A robot's track wheel turns on an M4 screw that stands out from a side plate, and this part holds the wheel off the plate. The plate's outer face is the datum. The nearest bearing face lies at 12.0 mm; only its inner ring, 4 to 5.2 mm in diameter, stands still, while its outer ring turns and has a flange 9.2 mm across. The shield between the rings turns too, but lies 0.25 mm below the bearing's face, out to 6.8 mm in diameter. Screw heads on the wheel circle the axle at a radius of 5.25 mm and more, from 9.6 mm outward. The plate has either a 4.5 mm hole or a slot 4.5 mm wide and 9.5 mm long. The nut clamps with 1000 N, and the track pulls along the slot with up to 26 N at 24 mm. Make 2,000 a year, for dry indoor use.

The slot is the hard case, because the spacer then rests only on the plate above and below it. A 9 mm body leaves two lands that reach √(4.5² - 2.25²) = 3.9 mm each way along the slot. The clamp resists outright tipping with 1000 × 3.9 = 3,900 N mm, against 26 × 24 = 620 N mm from the track. A gap would begin to open earlier, so the width is worth having. At 4.5 mm radius the body still passes inside the circling screw heads.

That body would rub on the bearing's turning flange, so it stops at 11.6 mm. A nose 6 mm in diameter and 0.4 mm long goes on to 12.0 mm and touches the inner ring only.

The spacer is turned from 6061 bar, with a 4.2 mm bore for the screw, and anodised. The inner ring presses on 7.4 mm² with 135 MPa, about half the alloy's yield.

The part in build123d (millimetres):

```python
"""Axle spacer."""

from build123d import *

ON_BASE = (Align.CENTER, Align.CENTER, Align.MIN)
SHEET = 1.9  # the stock gauge for 2 mm
IDLER_GAP = 19
BEARING_FLANGE_T = 0.6
AXLE_BORE, NOSE_D, NOSE_L = 4.2, 6, 0.4
SPACER_D = 9
PLATE_OUT = 58
WHEEL_Y = 82
IDLER_FACE = IDLER_GAP / 2 + SHEET
SPACER_L = WHEEL_Y - IDLER_FACE - BEARING_FLANGE_T - PLATE_OUT
d = SPACER_D
length = SPACER_L

with BuildPart() as ring:
    Cylinder(d / 2, length - NOSE_L, align=ON_BASE)
    Cylinder(NOSE_D / 2, length, align=ON_BASE)
    Hole(AXLE_BORE / 2)

result = ring.part
```
